We need a cap that closes the motor end of a small dispensing pump and carries its two electrical sockets.

Take the top face of the motor tube as zero. The tube is 49 mm across and has an M44 x 1 socket, threaded 10.5 deep and 13.6 deep in all. The motor stands on the same axis. It is 35 mm across up to 9.5 above zero, then 32 mm, and ends at 23.5. Its leads need about 25 mm of free height above that.

Both sockets screw in from the top with M12 x 1 threads 8 mm long. One takes a round 16 mm plug, the other a plug of 20 x 24 mm, and fingers must be able to fit them. A flat plate stands 64 mm behind the axis. There is no pressure here and no adhesive, but the whole pump rides on a moving slide. Quantity: 40 a year.

Nothing wet reaches the cap and it travels with the slide, so it is turned from aluminium bar rather than stainless.

A 12 mm spigot with an M44 x 1 thread screws into the tube. The 38 mm bore passes the motor with 1.5 mm to spare all round and leaves 2.2 mm of wall at the thread's relief. The inside ends at 53, which gives the leads 29.5 mm above the motor.

The top is 8 mm thick, the length of the sockets' threads. Their holes are 22 mm apart, so the two plugs stand 4 mm clear of each other. To carry the larger plug, the body widens from 49 to 56 mm over a 12 mm cone. The flat top is 50 mm across, and the plug's corner lies about 24 mm from the axis. The body stays 36 mm off the plate behind. A shallow groove runs round it.

The part in OpenSCAD (millimetres):

```openscad
// Pump cap. The top face of the motor tube, zero in the brief, lies at z = 180 here.

$fn = 96;
eps = 0.01;

MOTOR_TUBE_D = 49;
PUMP_TOP_D = 56;
PUMP_CAP_Z = 180;
PUMP_TOP_Z = 241;
TUBE_THREAD = 44;
SPIGOT = 12;
THREAD_ZS = [2, 8.5];
PUMP_CAP_BORE = 38;
SEAM_W = 1.1;
SEAM_DEEP = 0.4;
CAP_SEAM_Z = 212;
PLUG_THREAD = 12;
PLUG_PITCH = 22;
CAP_TOP = 8;

// A profile of [diameter, z], revolved about z.
module lathe(profile) {
    rotate_extrude()
        polygon([for (p = profile) [p[0] / 2, p[1]]]);
}

// A fine thread down from a shoulder at z: relief, thread, plain nose.
function spigot(thread, z) =
    let (root = thread - 1.6)
    [
        [root, z],
        [root, z - THREAD_ZS[0]],
        [thread, z - THREAD_ZS[0]],
        [thread, z - THREAD_ZS[1]],
        [root, z - THREAD_ZS[1] - 0.8],
        [root, z - SPIGOT]
    ];

module seam(d, z) {
    lathe([
        [d - 2 * SEAM_DEEP, z],
        [d + 1, z],
        [d + 1, z + SEAM_W],
        [d - 2 * SEAM_DEEP, z + SEAM_W]
    ]);
}

module pump_cap() {
    difference() {
        lathe(concat(
            [
                [PUMP_CAP_BORE, PUMP_CAP_Z - SPIGOT],
                [PUMP_CAP_BORE, PUMP_TOP_Z - CAP_TOP],
                [0, PUMP_TOP_Z - CAP_TOP],
                [0, PUMP_TOP_Z],
                [PUMP_TOP_D - 6, PUMP_TOP_Z],
                [PUMP_TOP_D, PUMP_TOP_Z - 3],
                [PUMP_TOP_D, PUMP_CAP_Z + 12],
                [MOTOR_TUBE_D, PUMP_CAP_Z]
            ],
            spigot(TUBE_THREAD, PUMP_CAP_Z)
        ));

        // M12 x 1
        for (x = [-PLUG_PITCH / 2, PLUG_PITCH / 2])
            translate([x, 0, PUMP_TOP_Z - CAP_TOP - eps])
                cylinder(d = PLUG_THREAD, h = CAP_TOP + 2 * eps);

        seam(PUMP_TOP_D, CAP_SEAM_Z);
    }
}

pump_cap();
```
